- Job: holds the two hub plates of a cargo drone apart. The same piece also lifts a satellite receiver above the upper plate.
- Datum: the post's lower end face. The upper plate's underside lies 58 mm above it.
- Plates: 3 mm thick, with 4.5 mm holes for M4 × 12 screws on the post's axis. At some posts a 3 mm bracket lies under the screw head as well.
- Receiver: 48 g, with an M4 stud 8 mm long; its seat is also 58 mm up.
- Room: a wall stands 11 mm from the axis on one side. At the two rear posts the end of a clamp for the battery leads stands 9 mm from the axis on another side.
- Load: about 2 kN of clamping force from each screw. Other pieces carry the arms' moments.
- Environment: sheltered, but damp.
- Quantity: 600 a year, ten per aircraft.

The post only has to keep a length and take a screw at each end, so I saw it from 10 mm hexagon bar in 6061-T6, face it to 58 mm and anodise it. The hexagon needs no further shaping, and a spanner can hold it.

Ten millimetres across flats leaves 3 mm of metal round an M4 thread. The corners reach 5.8 mm from the axis, 5.2 mm short of the wall and 3.2 mm short of the leads' clamp. Under 2 kN the threaded section of about 74 mm² sees 27 MPa.

Each thread is 12 mm deep. A 12 mm screw through one plate uses 9 mm of it, and the receiver's 8 mm stud does not bottom. The tapping holes run 13.4 mm deep, which leaves 31 mm solid between them. Both ends are alike, so the post cannot be fitted upside down.

CAD program (CadQuery, mm):

```python
"""Post. Spaces the hub plates, and lifts the satellite receivers."""

import math
import cadquery as cq

PITCH = {3: 0.5, 4: 0.7, 5: 0.8, 6: 1.0, 10: 1.25}  # M10 is the fine thread
HUB_GAP = 58
POST_FLATS = 10
Z = cq.Vector(0, 0, 1)


class Bore:
    """A hole from its mouth inward. kind: drilled, reamed, tapped (through), blind (tapped) or seat (blind and reamed)."""

    def __init__(self, at, into, d, depth, kind="drilled"):
        self.at = at
        self.into = into
        self.d = d
        self.depth = depth
        self.kind = kind

    @property
    def drilled_depth(self):
        return self.depth + 2 * PITCH[self.d] if self.kind == "blind" else self.depth

    def seat(self, stack=0):
        """Where a screw's head bears, with stack of other pieces under it."""
        return cq.Plane(cq.Vector(self.at) - self.into * stack, normal=-self.into)


def drill(body, bores):
    for bore in bores:
        mouth = cq.Workplane(bore.seat())
        body = body.cut(mouth.circle(bore.d / 2).extrude(-bore.depth))
        if bore.kind == "blind":
            body = body.cut(mouth.circle((bore.d - PITCH[bore.d]) / 2).extrude(-bore.drilled_depth))
    return body


POST_BORES = [Bore((0, 0, 0), Z, 4, 12, "blind"), Bore((0, 0, HUB_GAP), -Z, 4, 12, "blind")]

post = cq.Workplane("XY").polygon(6, POST_FLATS / math.cos(math.pi / 6)).extrude(HUB_GAP)
post = drill(post, POST_BORES)

result = post
```
